Landing loads enter the pod of our unmanned aircraft through a 10 mm metal plate that lies between two cross frames. Design the front one. Heights are from the ground, x from the centreline.

The plate lies at z = 313 to 323 and has two tenons, 50 wide, centred at x = ±75. In a hard landing it pushes up with 1,700 N, shared equally by the two frames.

The pod's inside is a rounded section about 488 wide, with its keel at z = 281. Other neighbours:
- a deck that rests on the frame at z = 532, at the frame's front face, and rises 7° toward the rear
- two 15 mm square rails, passing through at x = ±95 with their tops at z = 385
- a keel strip, 4 wide and 14 high
- a strip in each side of the pod, 4 high and 14 deep, at z = 520

Battery and signal leads, up to 10 mm thick, must pass freely above z = 400. Quantity: 24 a year.

Each tenon brings 425 N. On a 50 mm width in 6 mm plywood that is only 1.4 MPa, so plywood is enough, and it bonds well to shell, rails and strips. It is laser-cut with all its slots.

The frame is a deep web below and an open U above. Up to z = 400 it is closed but for its holes, because the tenons and rails bear there. Above that only a band about 28 mm wide follows each side up to the deck, so the leads have the whole middle free.

The tenon slots are 50.2 × 10.8 mm and the rail holes 15.2 mm square. The rail holes are close enough to hold the rails in place while the glue sets. The tenon slots are higher than that, because rolled 10 mm plate can be 0.3 mm or more over its nominal thickness, and its tenons then don't enter slots 10.2 mm high. Mills allow about 0.5 mm over; these slots take plate up to 10.6 mm thick with 0.2 mm to spare. The added room lies all below the plate, so its top keeps its height. A thin wedge under each tenon, glued in with it, holds it against the slot's upper edge, which takes the upward push. The same plate enters the rear frame, so that frame's designer is asked for slots of the same height.

A long hole, 130 × 40 mm, and two round ones of 36 mm lighten the web. The long hole stays 19 mm above the tenon slots, which leaves wood over them to take the upward push.

The model, in CadQuery:

```python
"""Front leg frame, drawn lying flat: x from the centreline, y the height from the ground, z through the plywood.

In the functions for the pod's shape, y runs aft and z is the height.
"""

import math
import cadquery as cq

BOND = 0.15  # glue line
LEAN = 0.03  # draft of the formed hulls at their parting
PLY = 4
THICK_PLY = 6
POD = ((-1503, 5, 376, 386, 2), (-1499, 15, 366, 396, 2), (-1490, 27, 354, 408, 2), (-1473, 41, 341, 421, 2), (-1450, 54, 330, 435, 2),
       (-1370, 86, 311, 474, 2.1), (-1200, 141, 293, 531, 2.3), (-1000, 190, 279, 576, 2.5), (-850, 216, 272, 596, 2.5),
       (-600, 240, 270, 613, 2.5), (-310, 246, 286, 618, 2.5), (0, 236, 322, 620, 2.5), (270, 206, 363, 614, 2.5), (470, 167, 391, 598, 2.5),
       (620, 130, 405, 576, 2.5), (690, 104, 416, 564, 2.3), (722, 80, 429, 553, 2.1), (738, 56, 444, 540, 2))
POD_WALL = 1.6
DECK_Y, DECK_Z, DECK_SLOPE = -325, 545, 7  # a point on the deck's upper face, and its slope in degrees, rising aft
FRAME_BAND = 30
FRAME_SILL = 400
LONGERON, LONGERON_Z = (4, 14), 520  # one longeron along the keel, one in each side
RAIL = 15
RAIL_X = 95
RAIL_TOP = 385
LEG_Y = -329
LEG_PLATE = 8
LEG_LINE = ((5, 327), (215, 327), (578, 233), (654, 125), (654, 0))
LEG_UNDERSIDE = LEG_LINE[0][1] - LEG_PLATE / 2
BEARER, BEARER_PLATE, TENON, TENON_PITCH = (270, 124), 10, 50, 150
TENON_ROOM = 0.8  # in the slots' height; it takes the rolled plate's scatter
LEG_FRAME_Y = LEG_Y - (BEARER[1] + THICK_PLY) / 2
FAR = 4000


def both(size):
    return -size / 2, size / 2


def row_at(rows, y):
    """The row at y, on curves that pass through the given rows without overshoot."""
    k = min(max(sum(r[0] <= y for r in rows) - 1, 0), len(rows) - 2)
    step = lambda j: rows[j + 1][0] - rows[j][0]
    rate = lambda j, i: (rows[j + 1][i] - rows[j][i]) / step(j)

    def slope(j, i):
        if j in (0, len(rows) - 1):
            return rate(min(j, len(rows) - 2), i)
        p, q, a, b = rate(j - 1, i), rate(j, i), 2 * step(j) + step(j - 1), step(j) + 2 * step(j - 1)
        return (a + b) / (a / p + b / q) if p * q > 0 else 0

    t, h = (y - rows[k][0]) / step(k), step(k)
    return [(1 + 2 * t) * (1 - t) ** 2 * rows[k][i] + t * (1 - t) ** 2 * h * slope(k, i) + t * t * (3 - 2 * t) * rows[k + 1][i] + t * t * (t - 1) * h * slope(k + 1, i) for i in range(1, 5)]


def hull_spot(rows, y, turn):
    """The outside at y, from turn -90 (keel) through 0 (widest) to 90 (crown)."""
    half, low, high, n = row_at(rows, y)
    c, s = math.cos(math.radians(turn)), math.sin(math.radians(turn))
    r = (abs(c) ** n + abs(s) ** n) ** (-1 / n)
    return cq.Vector(half * r * c, y, (low + high) / 2 + (high - low) / 2 * r * s - LEAN * half * r * abs(c) * s**3)


def hull_normal(rows, y, turn):
    along = hull_spot(rows, y + 0.1, turn) - hull_spot(rows, y - 0.1, turn)
    return along.cross(hull_spot(rows, y, turn + 0.1) - hull_spot(rows, y, turn - 0.1)).normalized()


def hull_point(rows, y, turn, inset=0.0):
    n = hull_normal(rows, y, turn)
    flat = cq.Vector(n.x, 0, n.z)
    return hull_spot(rows, y, turn) - flat * (inset / flat.dot(flat))


TURNS = [-90 + 7.5 * k for k in range(25)]


def solve(f, low, high):
    """Where f changes its sign between low and high."""
    sign = f(low) > 0
    for _ in range(22):
        mid = (low + high) / 2
        low, high = (mid, high) if (f(mid) > 0) == sign else (low, mid)
    return low


def pod_width(y, z, inset=0.0):
    return hull_point(POD, y, solve(lambda t: hull_point(POD, y, t, inset).z - z, -90, 90), inset).x


def deck_height(y):
    return DECK_Z + (y - DECK_Y) * math.tan(math.radians(DECK_SLOPE))


def frame_plate(rows, y, thickness, inset):
    """A hull's section as a flat plate, centred on z = 0, that fits over its whole thickness."""
    middle = sum(row_at(rows, y)[1:3]) / 2
    points = []
    for t in TURNS:
        spots = [hull_point(rows, y + s, t, inset) for s in both(thickness)]
        points.append(min(((p.x, p.z) for p in spots), key=lambda p: math.hypot(p[0], p[1] - middle)))
    mirrored = [(-x, z) for x, z in reversed(points)]
    parameters = [float(i) for i in range(len(points))]
    return (
        cq.Workplane("XY", origin=(0, 0, -thickness / 2))
        .spline(points, parameters=parameters)
        .spline(mirrored, parameters=parameters)
        .wire()
        .extrude(thickness)
    )


def above(z):
    return cq.Workplane("XY", origin=(0, z, 0)).box(FAR, FAR, FAR, centered=(True, False, True))


def keel_height(y):
    return hull_point(POD, y, -90, POD_WALL + BOND).z


def side_width(y):
    return min(pod_width(y, LONGERON_Z + z, POD_WALL + 0.1) for z in both(LONGERON[0]))


def under_deck(y):
    return deck_height(y - THICK_PLY / 2) - PLY / math.cos(math.radians(DECK_SLOPE)) - 0.05


def make_leg_frame(y):
    opening = frame_plate(POD, y, THICK_PLY, FRAME_BAND).intersect(above(FRAME_SILL))
    keel_notch = max(keel_height(y + s) for s in both(THICK_PLY)) + LONGERON[1] + 0.1
    side_notch = min(side_width(y + s) for s in both(THICK_PLY)) - LONGERON[1] - 0.1
    tenon_slot = BEARER_PLATE + TENON_ROOM
    return (
        frame_plate(POD, y, THICK_PLY, POD_WALL + BOND)
        .cut(above(under_deck(y)))
        .cut(opening)
        # rail holes
        .pushPoints([(x, RAIL_TOP - RAIL / 2) for x in both(2 * RAIL_X)])
        .rect(RAIL + 0.2, RAIL + 0.2)
        .cutBlind(THICK_PLY)
        # longeron notches
        .pushPoints([(0, keel_notch - 20)])
        .rect(LONGERON[0] + 0.2, 40)
        .cutBlind(THICK_PLY)
        .pushPoints([(x, LONGERON_Z) for x in both(2 * (side_notch + 20))])
        .rect(40, LONGERON[0] + 0.2)
        .cutBlind(THICK_PLY)
        # the room lies below the plate
        .pushPoints([(x, LEG_UNDERSIDE + 0.1 - tenon_slot / 2) for x in both(TENON_PITCH)])
        .rect(TENON + 0.2, tenon_slot)
        .cutBlind(THICK_PLY)
        .pushPoints([(0, 362)])
        .slot2D(90 + 40, 40)
        .cutBlind(THICK_PLY)
        .pushPoints([(-155, 366), (155, 366)])
        .circle(36 / 2)
        .cutBlind(THICK_PLY)
    )


result = make_leg_frame(LEG_FRAME_Y)
```
